- Finger piece for the setting switches of a game controller; three in each, 90,000 a year.
- Datum: cap centre, top of the deck; z up, x along the slide (mm).
- Deck: 3 thick. Slots are 6.4 wide, and 12 long for three positions or 10 for two, in steps of 2. Neighbouring slots are 13.5 apart.
- Slide switch below: upper face at z -6; its lever is 2 (x) by 1.5 and rises 4 above that face. The switch has its own detent.
- A finger pushing at the end of travel must load the deck, not the lever.
- The slot should stay covered in every position.
- Assembly is blind: caps lie in the upturned deck and all the levers come down into them together.
- Indoor use.

One cap has to serve both slot lengths, so everything is sized from the 2 mm step. It is moulded in ABS. The finger piece is 7 x 6 mm and stands 4 mm above the deck, with 0.2 mm of play on each side of the slot.

Inside the slot the cap is lengthened to 7.8 mm. At the last position that leaves 0.1 mm to the slot's end, while the lever has 0.3 mm of play in its socket, so the deck takes the push first.

A shutter of 16 x 10 x 1.2 mm slides under the deck. With the cap at one end of the long slot it just reaches the other end, and it leaves 3.5 mm to the next cap. It also keeps the cap from falling out.

The socket is 2.6 mm long and opens into a 45° funnel 5 mm long at its mouth, which catches a lever more than 1 mm out of line along the slide. A narrow core above it thins the finger piece.

CAD program (CadQuery, mm):

```python
"""Slider cap."""

import cadquery as cq

WALL = 3
DECK = 56.5
MOUNT_Z = 46
KEY_PLAY = 0.2
SLIDER = (7, 6)
SLIDER_H = 4
SLIDER_STEP = 2
SLIDE_H, SLIDE_LEVER = 4.5, 4  # slide switch
FLANGE = 1.2
FLANGE_Z = -WALL - 0.3 - FLANGE
UP = (True, True, False)


def slot_size(ways):
    return SLIDER[0] + SLIDER_STEP * (ways - 1) + 1, SLIDER[1] + 2 * KEY_PLAY


def rounded(width, height, radius):
    return cq.Sketch().rect(width, height).vertices().fillet(radius)


foot, socket, funnel = MOUNT_Z + SLIDE_H - DECK, 1.3, 1.2
base = cq.Workplane("XY", origin=(0, 0, FLANGE_Z))

cap = (
    base.placeSketch(rounded(*SLIDER, 0.6))
    .extrude(SLIDER_H - FLANGE_Z, taper=0.6)
    .faces(">Z")
    .edges()
    .fillet(0.4)
)

# meets the slot's ends before the switch's lever is loaded
stop = base.placeSketch(rounded(slot_size(1)[0] - 0.2, SLIDER[1] - 1, 0.6)).extrude(-FLANGE_Z - WALL / 2)
shutter = base.box(16, 10, FLANGE, centered=UP)
block = cq.Workplane("XY", origin=(0, 0, foot)).box(*SLIDER, FLANGE_Z - foot, centered=UP)
cap = cap.union(stop).union(shutter).union(block)

# a funnel leads the switch's 2 x 1.5 lever into its socket
side = [
    (socket + funnel, foot),
    (socket, foot + funnel),
    (socket, foot + SLIDE_LEVER + 0.3),
    (0.6, foot + SLIDE_LEVER + 0.3),
    (0.6, SLIDER_H - 1.8),
]
lever = (
    cq.Workplane("XZ")
    .polyline(side + [(-x, z) for x, z in reversed(side)])
    .close()
    .extrude(1.5, both=True)
)

result = cap.cut(lever)
```
